A robot's anti-roll bar ends in a plain round tip that must push a wheel carrier up and down, yet slide lengthwise as the bar swings. This part links the two. Datum: x from the axle's centre line, z from the tip's axis at rest.

- Tip: 5 mm spring steel, level, crossing the carrier's flat side face at right angles. Its last 9 mm are straight and stop 1 mm short of that face.
- The tip slides from x = −18 to x = −38 mm.
- Carrier face: from z = 0 to 49.6 mm, with M5 threads at x = −23, z = 20 and 42 mm.
- Up to 205 N up or down from the tip.
- The carrier moves 15 mm down and 26 mm up; a floor plate lies at z = −33 mm at rest.
- No grease; carpet dust. The tip mustn't rattle loudly.
- 4,000 a year, the same piece for left and right.

A steel tip sliding without grease suggests acetal, which also keeps the contact quiet. The slot is 5.6 mm wide, 0.6 mm more than the bar, and its end centres lie at x = −40 and −17 mm, so the tip reaches neither end.

The piece is 10 mm thick, which covers the whole straight end. Below the slot 5.7 mm of material remains. Treated as a simple beam over the slot's 28.7 mm, it sees 27 MPa at 205 N, under half of what acetal bears. The lower edge is 8.5 mm below the tip's axis, so at full droop it still clears the floor plate by 9.5 mm.

Two 6.1 mm holes take 6 mm shoulder screws with M5 threads. The shoulders carry the load and keep the heads from crushing the plastic. Acetal sheet is sold oversize, so it is first planed to between 9.9 and 10 mm; any thicker, and the screws' 10 mm shoulders might not reach the carrier. The outline, slot and holes are then milled in one set-up.

The part in build123d (millimetres):

```python
"""Bar guide. Hangs on the carrier's inboard face; the bar's end slides in its slot.

Heights are above the ground: the tip's axis at rest, the brief's z = 0, is at z = 74 here.
"""

import math
from build123d import *

PLATE_Z = 36
PLATE_T = 5
PLATE_TOP = PLATE_Z + PLATE_T
DROOP, BUMP = -15, 26
CARRIER_SOLE = 74
CARRIER_TOP = 123.6
BAR_D = 5
BAR_X = -92
BAR_ARM = 75
BAR_TIP_Z = CARRIER_SOLE
BAR_PLAY = 0.6
BAR_BUSH = 14
BAR_Z = PLATE_TOP + BAR_BUSH / 2
BAR_GUIDE_T = 10
BAR_GUIDE_SCREW_X = -23
BAR_GUIDE_SCREW_Z = (94, 116)
BAR_GUIDE_HOLE = 6.1


def bar_lean(rise=0):
    """The slope of the bar's arms when the carriers have risen so far."""
    return math.degrees(math.asin((BAR_TIP_Z + rise - BAR_Z) / BAR_ARM))


def bar_tip_x(rise=0):
    return BAR_X + BAR_ARM * math.cos(math.radians(bar_lean(rise)))


BAR_SLOT = (bar_tip_x(BUMP) - 2, bar_tip_x(DROOP) + 1)


def along(y):
    """A plane along the robot: its x is the robot's x, its y is up, its normal is -y."""
    return Plane.XZ.offset(-y)


def punch(points, d):
    """Round holes in the open sketch."""
    with Locations(*points):
        Circle(d / 2, mode=Mode.SUBTRACT)


(back, front), rim = BAR_SLOT, BAR_D / 2 + 6
with BuildPart() as guide:
    with BuildSketch(along(BAR_GUIDE_T / 2)) as outline:
        Polygon((back - rim, BAR_TIP_Z - rim), (front + rim - 2, BAR_TIP_Z - rim), (front + rim - 2, CARRIER_TOP), (back, CARRIER_TOP), (back - rim, BAR_TIP_Z + rim), align=None)
        fillet(outline.vertices(), 6)
        with Locations(((back + front) / 2, BAR_TIP_Z)):
            SlotCenterToCenter(front - back, BAR_D + BAR_PLAY, mode=Mode.SUBTRACT)
        punch([(BAR_GUIDE_SCREW_X, z) for z in BAR_GUIDE_SCREW_Z], BAR_GUIDE_HOLE)
    extrude(amount=BAR_GUIDE_T)

result = guide.part
```
